Each side of a walking robot has a plate that carries a gear motor on its inner face and a bearing housing on its outer face, and two are needed a year. With the crank's axis as datum, the motor has a 25 mm boss 2.5 mm high and four M4 threads on a 32 mm circle at 45°, shared by long screws through the housing, whose 25.04 mm pilot is 2 mm long; the 2 mm tray wall outside the plate ends 5 mm below the axis, has a 44 mm round notch about it and holes for M4 at ±21 mm, 36 mm below, while a cross tube's M4 threads lie at ±12.5 mm, 63 mm below. An M8 x 1 sensor sits 32 mm below the axis, the tray floor with its 4 mm inside bend is 78 mm below, and a hard step tilts the plate with 11 N m.

The motor sits above the wall's edge, so the plate must carry it as a bracket and also centre motor and housing on one axis. I use 5 mm 6061: it holds the 2.5 mm boss and the 2 mm pilot in one bore with 0.5 mm between them.

The outline is cut by laser with stock left in the centre. The 25.1 mm bore and the screw holes are then made in one set-up on the mill, so they agree. The bore has a lead-in on the housing's side.

The plate is 60 mm wide, which laps the notch by 8 mm a side, and tapers to 40 mm at the bottom. It ends 70 mm below the axis, 4 mm clear of the floor's bend.

The weakest section is near the upper wall bolts, where the holes leave about 45 mm: 11,000 / (45 × 25 / 6) = 59 MPa. The sensor screws into the plate itself.

The part in CadQuery (millimetres):

```python
"""Motor plate."""

from math import cos, radians, sin
import cadquery as cq

HOLE_M4 = 4.5
LEAD_IN = 0.4
CORNER = 2
SHEET = 2
TUBE_W = 40
TUBE_H = 30
END_BOLT = 12.5
CRANK_Z = 80
CRANK_R = 32
MOTOR_PCD = 32
PLATE_W, PLATE_T, PLATE_UP, PLATE_DOWN, PLATE_BORE = 60, 5, 30, 70, 25.1
PLATE_BOLTS = [(y, -36) for y in (-21, 21)]  # from the crank's axis
PLATE_SCREWS = [(y, SHEET + TUBE_H / 2 - CRANK_Z) for y in (-END_BOLT, END_BOLT)]  # into the stiffener
HOME_D = 8
HOME_HOLE = (0, -CRANK_R)
MOTOR_HOLES = [(MOTOR_PCD / 2 * cos(radians(a)), MOTOR_PCD / 2 * sin(radians(a))) for a in range(45, 360, 90)]

side = [(TUBE_W / 2, -PLATE_DOWN), (PLATE_W / 2, -CRANK_R), (PLATE_W / 2, PLATE_UP)]
plate = (
    cq.Workplane("XY")
    .polyline(side + [(-x, y) for x, y in side[::-1]])
    .close()
    .extrude(PLATE_T)
    .edges("|Z")
    .fillet(2 * CORNER)
    .faces(">Z")
    .workplane(origin=(0, 0, PLATE_T))
    .cskHole(PLATE_BORE, PLATE_BORE + 2 * LEAD_IN, 90)  # centres the motor's boss and the housing's pilot
    .pushPoints(MOTOR_HOLES + PLATE_BOLTS + PLATE_SCREWS)
    .hole(HOLE_M4)
    .pushPoints([HOME_HOLE])
    .hole(HOME_D)
)

result = plate
```
